- Trips two inductive limit switches at the ends of a lifting carriage's vertical travel.
- Datum: the carriage plate's back face, which looks toward the switches. Heights count from the underside of the carriage's trough.
- The switch faces are 33 mm from that face, 16 mm in diameter, in one vertical line. They sense steel up to 5 mm away.
- Each switch's centre must be passed 10 mm before the travel ends, and the switch must then stay on to the end.
- The plate is S355, 20 mm thick. It offers a flat corner about 45 mm wide with its top edge, at a height of 185 mm, level with the flag's allowed top.
- Speed 9 mm/s, no contact, workshop dust.
- 15 a year.

The switch needs steel within 5 mm. A block 30 mm deep brings its face to 3 mm from the switch, which leaves 2 mm for sensing tolerance and 3 mm against touching.

Height follows from the overrun. At the end of travel the leading edge is 10 mm past the switch's centre. With a height of 30 mm the block still reaches 20 mm to the other side, so the whole 16 mm face stays covered. A width of 25 mm covers it with 4.5 mm to spare on each side.

That makes a plain piece of flat bar, sawn to length and welded to the plate, with no holes. Neither it nor the switches can be shifted beyond the play of their screws, so the 10 mm of overrun takes up small errors. S355 matches the plate and, being magnetic, gives the switches their full range.

CAD program (CadQuery, mm):

```python
"""Limit flag."""

import cadquery as cq

FLAG = (30, 25)
FLAG_Z = (155, 185)

result = cq.Workplane("XY", origin=(-FLAG[0] / 2, 0, FLAG_Z[0])).box(
    FLAG[0], FLAG[1], FLAG_Z[1] - FLAG_Z[0], centered=(True, True, False)
)
```
